Oil is recognised by its drag on this drum, which turns upright in the waterline. Heights are from the bracket below.

- Room: a plate at 12, another at 109, four pillars whose inner faces lie 43 mm from the axis. Keep at least 5 mm from all, so that oil drains.
- Inside stands a fixed tube, 38 mm across up to 30 and 62 mm from there up to 67. Trapped air must keep everything above it dry, down to a depth of 20 m.
- Shaft: two bearings 6 × 13 × 3.5, at 75.5 and 89.8.
- A driver on the shaft, 40 × 8 × 5 mm with a hub 16 mm across, lies from 69 to 74. It swings 22 degrees each way before it drives.
- A spring above the shaft's end, at 93.5, needs 6 mm of height, 17.5 mm radius and an M3 anchor at (−14, 0). A separate cap, 3.5 mm thick, closes it airtight, with an O-ring on a spigot of 43.9 mm; the bearings are open and would let the air out.
- A 4 × 5 mm magnet at (0, 16), opening at 69.
- 30 rpm in oil of 5 Pa s; spring 5 mN m a radian; 0.35 N m when fouled.
- Four a year.

Drag grows with the square of the radius, so the drum takes what the pillars allow: 76 mm, with 5 mm of gap. In 1 mm of 5 Pa s oil at 30 rpm that gives 4π × 5 × 3.14 × 0.038² × 0.001 = 0.28 mN m, a lag of 3.3 degrees on the spring.

Black acetal is light, stands oil and sea water, and turns cleanly. Outside, bell and lower bearing seat come from one chucking. The upper seat is bored from the other end, with the outside set true, because a drum that runs out of true would disturb its own reading.

The bell is open below, 72 mm inside with a 2 mm wall, and clears the tube by 5 mm. Its ceiling at 69 keeps the bearings in the air. Bell, pocket and spring chamber hold 93 cm³ of it, 19 of them above the tube. At 20 m, under 3 bar, 93 / 3 = 31 cm³ are left, and the 12 below the tube's top fill a gap of 10.5 cm², so the water stops 11 mm short of that top. A milled pocket, 44 × 20 × 6 mm, lets the driver swing and then catches it.

The bearing seats are 12.95 mm, a light press, 14.3 mm apart. Above them a chamber 44 mm across holds the spring, and three M3 threads outside it take the cap.

The part in FreeCAD (millimetres):

```python
"""Pod drum."""

import math
import FreeCAD as App
import Part
from FreeCAD import Vector


def polar(r, angle):
    return r * math.cos(math.radians(angle)), r * math.sin(math.radians(angle))


def around(r, count, start=0):
    return [polar(r, start + 360 * k / count) for k in range(count)]


PITCH = {2.5: 0.45, 3: 0.5, 4: 0.7, 5: 0.8, 6: 1, 8: 1.25, 10: 1.5, 12: 1.75}
CORE = {2.5: 2.05, 3: 2.5, 4: 3.3, 5: 4.2, 6: 5, 8: 6.8, 10: 8.5}  # tap drills
EDGE, LEAD_IN = 0.5, 0.8
POD_BASE_T = 12
POD_LID_Z = 109
PILLAR_L = POD_LID_Z - POD_BASE_T
DRUM_D, DRUM_GAP = 76, 6  # too wide a gap to hold water or oil
DRUM_Z, DRUM_H = POD_BASE_T + DRUM_GAP, PILLAR_L - 2 * DRUM_GAP
POD_TUBE_TOP = 55
POD_HEAD_T = 12
POD_HEAD_TOP = POD_TUBE_TOP + POD_HEAD_T
DRUM_BORE, DRUM_CEILING, DRUM_WEB_D, DRUM_CHAMBER_D, DRUM_CHAMBER_H = 72, POD_HEAD_TOP + 2, 11, 44, 6
DRUM_CAP_T = 3.5
DRUM_CAP_SCREW_AT = around(30, 3)
DRUM_THREAD = 8
DRUM_CAP_Z = DRUM_Z + DRUM_H - DRUM_CAP_T
ROTOR_END = DRUM_CAP_Z - DRUM_CHAMBER_H  # level with the floor of the spring's chamber
DOG_HUB_D = 16
DOG_POCKET = (44, 20, 6)
DOG_POCKET_CORNER = 4
DRUM_BEARING, DRUM_PRESS, DRUM_END_FLOAT = (6, 13, 3.5), 0.05, 0.2  # 686; they lie between the shaft's shoulder and a washer on its end
DRUM_BEARINGS_Z = (DRUM_CEILING + DOG_POCKET[2] + EDGE, ROTOR_END - DRUM_END_FLOAT - DRUM_BEARING[2])
SPRING_COILS = (3, 4, 5.5, 7, 8.5, 13)
SPRING_ENDS_AT = [(0, 0), (2 * (sum(SPRING_COILS[::2]) - sum(SPRING_COILS[1::2])), 0)]
HALL_D = 4
MARK_R = 16
MARK_H = 5
MARK_AT = around(MARK_R, 4)[:2]  # on the dog, and on the drum
UP, DOWN = Vector(0, 0, 1), Vector(0, 0, -1)


def on(points, z):
    """Places on a level face."""
    return [Vector(x, y, z) for x, y in points]


def profile(*corners):
    """The half section of a turned piece, from corners (diameter, z) or (diameter, z, chamfer)."""
    at = [Vector(c[0] / 2, 0, c[1]) for c in corners]
    points = []
    for k, corner in enumerate(corners):
        if len(corner) == 3:
            for neighbour in (at[k - 1], at[(k + 1) % len(at)]):
                points.append(at[k] + (neighbour - at[k]).normalize() * corner[2])
        else:
            points.append(at[k])
    return Part.Face(Part.makePolygon(points + points[:1]))


def drilled(d, depth, places, direction=DOWN):
    return [Part.makeCylinder(d / 2, depth, place, direction) for place in places]


def tapped(d, depth, places):
    """Blind threads; the tap drill goes two pitches deeper."""
    return drilled(d, depth, places) + drilled(CORE[d], depth + 2 * PITCH[d], places)


def dog_pocket():
    length, width, depth = DOG_POCKET
    pocket = Part.makeBox(length, width, depth, Vector(-length / 2, -width / 2, DRUM_CEILING))
    return pocket.makeFillet(DOG_POCKET_CORNER, [e for e in pocket.Edges if e.BoundBox.ZLength > depth / 2])


seat, mouth, (lower, upper) = DRUM_BEARING[1] - DRUM_PRESS, DRUM_CEILING + DOG_POCKET[2], DRUM_BEARINGS_Z
half = profile((DRUM_BORE, DRUM_Z, EDGE), (DRUM_D, DRUM_Z, EDGE), (DRUM_D, DRUM_CAP_Z), (DRUM_CHAMBER_D, DRUM_CAP_Z, LEAD_IN), (DRUM_CHAMBER_D, ROTOR_END),
               (seat, ROTOR_END, EDGE), (seat, upper), (DRUM_WEB_D, upper), (DRUM_WEB_D, lower + DRUM_BEARING[2]), (seat, lower + DRUM_BEARING[2]),
               (seat, mouth, EDGE), (DOG_HUB_D, mouth), (DOG_HUB_D, DRUM_CEILING), (DRUM_BORE, DRUM_CEILING))
drum = half.revolve(Vector(0, 0, 0), Vector(0, 0, 1), 360)
drum = drum.cut(dog_pocket())
drum = drum.cut(drilled(HALL_D - 2 * DRUM_PRESS, MARK_H, on(MARK_AT[1:], DRUM_CEILING), UP))
drum = drum.cut(tapped(3, DRUM_THREAD, on(SPRING_ENDS_AT[1:], ROTOR_END) + on(DRUM_CAP_SCREW_AT, DRUM_CAP_Z)))

result = drum.removeSplitter()
Part.show(result)
```
